One housing covers each end of a case's sliding handle and ties it to the soft wall; 100,000 a year.

Datum: handle's middle on the wall; x outward, z off the wall.
- Grip: enters at x = 54.5, 16.5 mm wide, underside z = 6.5, top z = 11.3 falling 12 degrees to its tip at x = 66. It slides 10 mm and rubs on the mouth's upper edge when lifted.
- Spring in it: 13 mm wide, to x = 72.5.
- Steel plate on the wall: x = 46 to 82, 17 x 1.5 mm, 6 mm holes at x = 51 and 77.5, hook to z = 9.3 between x = 57 and 65. It pulls 50 N up and 50 N inward at x = 61 and must be held down.
- Tray: 22 mm wide, 3 mm high, ends at x = 37.8; its tongue, 18.6 x 1.4 mm, runs to x = 45.
- Wall: 6 mm holes in line with the plate's. Inside, at z = -4.5, a bar takes 2.9 mm screws that reach 7.5 mm beyond it.

Height limit: 20 mm.

Stiffness in thin walls, and screws that hold, point to glass-filled nylon, PA6-GF30, injection moulded with 1.5 mm walls. The mouth leans 3 degrees, so cavity and core can shut on each other there and no slide is needed.

The hood is 13.5 mm high at the mouth and falls 12 degrees with the grip. Its ceiling clears the hook by 0.4 mm. The mouth's upper edge is rounded to 0.6 mm where the grip rubs. Below it a ramp runs down to the tray's height at x = 38, open underneath for the tongue.

Two 5.8 mm bosses pass through plate and wall to the bar, and take the inward pull. Ribs 1 mm thick start at z = 1.5 and hold the plate down. Of the 50 N upward, the inner screw takes 50 x 16.5 / 26.5 = 31 N. The 2.35 mm pilot holes are 8.5 and 11 mm deep, more than the 7.5 mm that the screws reach.

A grained panel, sunk 0.3 mm, dresses the roof.

The part in CadQuery (millimetres):

```python
"""Housing. Its bosses reach through the soft wall to the backing bar, and their ribs hold the anchor down."""

import cadquery as cq
import math

WALL = 5  # one laminated sheet: PU leather 0.5, EVA foam 4 and knit 0.5
HANDLE_L = 170
MOUTH = 54.5
RAMP = 38
RAMP_TOE = 3
HOUSING_W, HOUSING_H, HOUSING_FALL, HOUSING_LEAN, HOUSING_R, HOUSING_WALL = 22, 13.5, 12, 3, 5, 1.5
PANEL_W, PANEL_DEPTH, GRAIN, GRAIN_H = 10, 0.3, 0.7, 0.1
GRIP_Z = 6.5
LIP = 0.6
BOSS_X = (51, 77.5)
BOSS_D = 5.8
RIB = 1
SQUEEZE = 0.5  # the screws draw the housings into the soft wall until their bosses seat on the backing bar
BOSS_L = WALL - SQUEEZE
PILOT = 2.35
PILOT_DEPTH = (8.5, 11)
ANCHOR_T = 1.5
fall = math.radians(HOUSING_FALL)
ROOF = cq.Plane(
    origin=(MOUTH, 0, HOUSING_H),
    xDir=(math.cos(fall), 0, -math.sin(fall)),
    normal=(math.sin(fall), 0, math.cos(fall)),
)


def housing_body(inset):
    """The housing's outside, or the room that lies inset under it: a hood, and a ramp below the grip."""
    sill, lean = GRIP_Z - 0.2 - inset, math.tan(math.radians(HOUSING_LEAN))
    end, side = HANDLE_L / 2 - inset, HOUSING_W / 2 - inset
    above = (
        cq.Workplane(ROOF)
        .workplane(offset=-inset)
        .rect(HANDLE_L, HANDLE_L)
        .extrude(2 * HOUSING_H)
    )
    grip_room = (
        cq.Workplane("XZ")
        .polyline([
            (0, RAMP_TOE - inset),
            (RAMP, RAMP_TOE - inset),
            (MOUTH - (HOUSING_H - sill) * lean, sill),
            (MOUTH + HOUSING_H * lean, 2 * HOUSING_H),
            (0, 2 * HOUSING_H),
        ])
        .close()
        .extrude(HOUSING_W, both=True)
    )
    return (
        cq.Workplane("XY")
        .moveTo(RAMP - inset, -side)
        .lineTo(end - side, -side)
        .threePointArc((end, 0), (end - side, side))
        .lineTo(RAMP - inset, side)
        .close()
        .extrude(2 * HOUSING_H, taper=HOUSING_LEAN)
        .cut(above)
        .faces(">Z")
        .edges("not <X")
        .fillet(HOUSING_R - inset)
        .cut(grip_room)
    )


bosses = [(x, 0) for x in BOSS_X]
panel = (HANDLE_L - HOUSING_W) / 2 - MOUTH  # to the centre of its round end

# one pip of the fine texture that is etched into the mould
grain = cq.Workplane("XY").polygon(4, 0.8 * GRAIN).extrude(GRAIN_H, taper=45)

ribs = (
    cq.Workplane("XY", origin=(0, 0, ANCHOR_T))
    .pushPoints(bosses)
    .rect(RIB, HOUSING_W)
    .extrude(HOUSING_H, taper=-0.5)
)
posts = (
    cq.Workplane("XY")
    .pushPoints(bosses)
    .circle(BOSS_D / 2)
    .extrude(HOUSING_H, taper=-0.5)
    .union(ribs)
    .intersect(housing_body(HOUSING_WALL / 2))
)

housing = (
    housing_body(0)
    .cut(housing_body(HOUSING_WALL))
    .edges(cq.selectors.NearestToPointSelector((MOUTH, 0, HOUSING_H - HOUSING_WALL)))
    .fillet(LIP)  # the grip slides under this lip
    .union(posts)
)

boss_tips = (
    cq.Workplane("XY", origin=(0, 0, -BOSS_L))
    .pushPoints(bosses)
    .circle(BOSS_D / 2 - BOSS_L * math.tan(math.radians(0.5)))
    .extrude(BOSS_L, taper=-0.5)
)
housing = housing.union(boss_tips)

for x, depth in zip(BOSS_X, PILOT_DEPTH):
    pilot = cq.Workplane("XY", origin=(x, 0, -BOSS_L)).circle(PILOT / 2).extrude(depth, taper=0.5)
    housing = housing.cut(pilot)

panel_floor = cq.Workplane(ROOF).workplane(offset=-PANEL_DEPTH)
floor_w = PANEL_W - 2 * PANEL_DEPTH * math.tan(math.radians(15))
recess = panel_floor.slot2D(2 * panel + floor_w, floor_w).extrude(PANEL_DEPTH, taper=-15)
housing = housing.cut(recess)

spots = [(GRAIN * (i + j % 2 / 2), GRAIN * j) for j in range(-6, 7) for i in range(2, 36)]
spots = [(x, y) for x, y in spots if x < panel or math.hypot(x - panel, y) < PANEL_W / 2 - GRAIN]
pips = panel_floor.pushPoints(spots).eachpoint(lambda loc: grain.val().moved(loc), True)

result = housing.union(pips, clean=False)
```
